This piece lets a fitter read three status lamps inside a closed drive. Measured from the lid's top surface and the centre of a plinth on it, 31 x 16 mm and 1.6 mm high, the lamps sit on a board 5.4 mm below, at x = -11, 7 and 12.5 mm and y = -1.5 mm, under 3 mm holes through lid and plinth; an M2.5 screw enters the plinth at (-4, -1.5). A silicone ring round the plinth needs a wall 1.8 mm outside it to press against, and 1.9 mm of height. The drive is handled roughly, must keep IP54, and sells 3,000 a year.

Clear polycarbonate takes knocks that would crack acrylic, and moulding puts cap, light pipes and lenses into one piece.

The cap measures 37 x 22 x 3.7 mm, with 1.2 mm walls at the lid and a 1.5 mm roof. Its inner wall presses the silicone ring sideways, and a 0.3 mm chamfer leads it over the ring.

Three pipes hang from the roof through the lid's holes and end 1.6 mm above the board, so little light strays to the next lamp. They taper from 2.6 to 2.2 mm for release. A lens 0.3 mm high above each makes the lamp easy to see.

Round the screw a boss rests on the plinth, so tightening does not bend the roof. The screw sits in a counterbore with 1.1 mm of plastic below, on a sealing washer, since its hole lies inside the ring.

The model, in CadQuery:

```python
"""Window."""

import cadquery as cq

WINDOW = (37, 22, 3.7)
WINDOW_WALL = 1.2
WINDOW_ROOF = 1.5
WINDOW_NIB = (2, 0.6, 1.6)
PLINTH = (31, 16)
PLINTH_H = 1.6
WINDOW_ROOM = (WINDOW[0] - PLINTH[0]) / 2 - WINDOW_WALL
PLINTH_R = 1
WINDOW_SCREW = (-4, -1.5)
WINDOW_SEAT = 2.7
LAMPS, PIPE_D, PIPE_L = [(x, -1.5) for x in (-11, 7, 12.5)], 2.6, 3.8
THREAD = {2.5: (2.9, 2.05, 0.45), 3: (3.4, 2.5, 0.5), 4: (4.5, 3.3, 0.7), 5: (5.5, 4.2, 0.8)}


def panel(half_x, y0, y1, radius, height):
    outline = cq.Sketch().rect(2 * half_x, y1 - y0).vertices().fillet(radius)
    return (
        cq.Workplane("XY", origin=(0, (y0 + y1) / 2, 0))
        .placeSketch(outline)
        .extrude(height, taper=3)
    )


def cones(points, bottom_r, top_r, height, z):
    cone = cq.Solid.makeCone(bottom_r, top_r, height)
    return (
        cq.Workplane("XY", origin=(0, 0, z))
        .pushPoints(points)
        .eachpoint(lambda loc: cone.moved(loc), True)
    )


def round_plinth(grow, height):
    return panel(PLINTH[0] / 2 + grow, -PLINTH[1] / 2 - grow, PLINTH[1] / 2 + grow, PLINTH_R + grow, height)


long, wide, high = WINDOW
roof = high - WINDOW_ROOF

window = panel(long / 2, -wide / 2, wide / 2, 3, high).faces(">Z").edges().fillet(0.6)
window = window.union(
    panel(WINDOW_NIB[0] / 2, -wide / 2 - WINDOW_NIB[1], 1 - wide / 2, 0.4, WINDOW_NIB[2])
)
window = window.cut(round_plinth(WINDOW_ROOM, roof))
rim = window.faces("<Z").val().innerWires()[0]
window = window.newObject(rim.Edges()).chamfer(0.3)

window = (
    window.union(cones([WINDOW_SCREW], 3.7, 3.9, roof - PLINTH_H, PLINTH_H))
    .cut(cones([WINDOW_SCREW], 2.7, 2.8, high - WINDOW_SEAT, WINDOW_SEAT))
    .cut(cq.Workplane("XY").pushPoints([WINDOW_SCREW]).circle(THREAD[2.5][0] / 2).extrude(high))
)

# light pipes, each under a lens
window = window.union(cones(LAMPS, PIPE_D / 2 - 0.2, PIPE_D / 2, roof + PIPE_L, -PIPE_L))
window = window.union(cones(LAMPS, 2, 1.5, 0.3, high))

result = window
```
